- Bridges the vertical seam between two half-round sheet covers round a robot's base and holds them together.
- Covers: 2 mm steel, outside radius 328 mm, from z = 0 to 371, with a gap of about 2 mm at the seam.
- M4 nuts are fixed inside both covers, 1.5° to each side of the seam, at z = 80 and 290.
- A raised band runs round the covers from z = 343 upward.
- Must come off with hand tools for cable work and go back in the same place.
- Keeps out litter and most spray; the inside drains, so it need not be watertight.
- Two seams per robot: 2,000 pieces a year.

A strip laid over the seam from outside closes the gap and ties both covers together with four screws. I cut it by laser from 2 mm DC01 and press it in a die to 328 mm inside, so it lies flat on the covers. Across the curve's 32 mm it is too short for bending rolls to grip and bend. Then it is coated.

It spans 5.6°, about 32 mm. That laps each cover by some 15 mm and leaves 7 mm of sheet from each hole's centre to the edge. It runs from z = 1 to 342, nearly the full seam, and stops 1 mm under the raised band.

The four holes are 4.5 mm for M4, which takes up small errors in the rolled covers. The strip is symmetrical about the seam, so it fits either side of the drum.

The part in FreeCAD (millimetres):

```python
"""Seam strap, with the seam on +x. The covers' lower edge, z = 0 in the brief, is at z = 50 here."""

import math
import FreeCAD as App
import Part
from FreeCAD import Vector

CLEARANCE = {3: 3.4, 4: 4.5, 5: 5.5, 6: 6.6, 8: 9, 10: 11, 12: 13.5, 16: 17.5}
DRUM_R, DRUM_T, DRUM_Z0, DRUM_Z1 = 326, 2, 50, 421  # inner radius
STRAP_SPAN = 5.6
STRAP_SCREW = 1.5
BAND_H, STRAP_SCREW_Z = 28, (130, 340)


def polar(r, degrees):
    return r * math.cos(math.radians(degrees)), r * math.sin(math.radians(degrees))


def rolled(r, span, z0, z1):
    """Sheet curved to the inner radius r, over span degrees about +x."""
    corners = [(r, z0), (r, z1), (r + DRUM_T, z1), (r + DRUM_T, z0), (r, z0)]
    profile = Part.Face(Part.makePolygon([Vector(x, 0, z) for x, z in corners]))
    profile.rotate(Vector(0, 0, 0), Vector(0, 0, 1), -span / 2)
    return profile.revolve(Vector(0, 0, 0), Vector(0, 0, 1), span)


def screw_hole(r, degrees, z, d, depth):
    """Cutter for a radial hole, from 1 outside the radius r to depth inside it."""
    return Part.makeCylinder(d / 2, depth + 1, Vector(*polar(r - depth, degrees), z), Vector(*polar(1, degrees), 0))


STRAP = [screw_hole(DRUM_R + 2 * DRUM_T, way * STRAP_SCREW, z, CLEARANCE[4], DRUM_T + 1) for way in (1, -1) for z in STRAP_SCREW_Z]

strap = rolled(DRUM_R + DRUM_T, STRAP_SPAN, DRUM_Z0 + 1, DRUM_Z1 - BAND_H - 1)
strap = strap.cut(STRAP)

result = strap
Part.show(result)
```
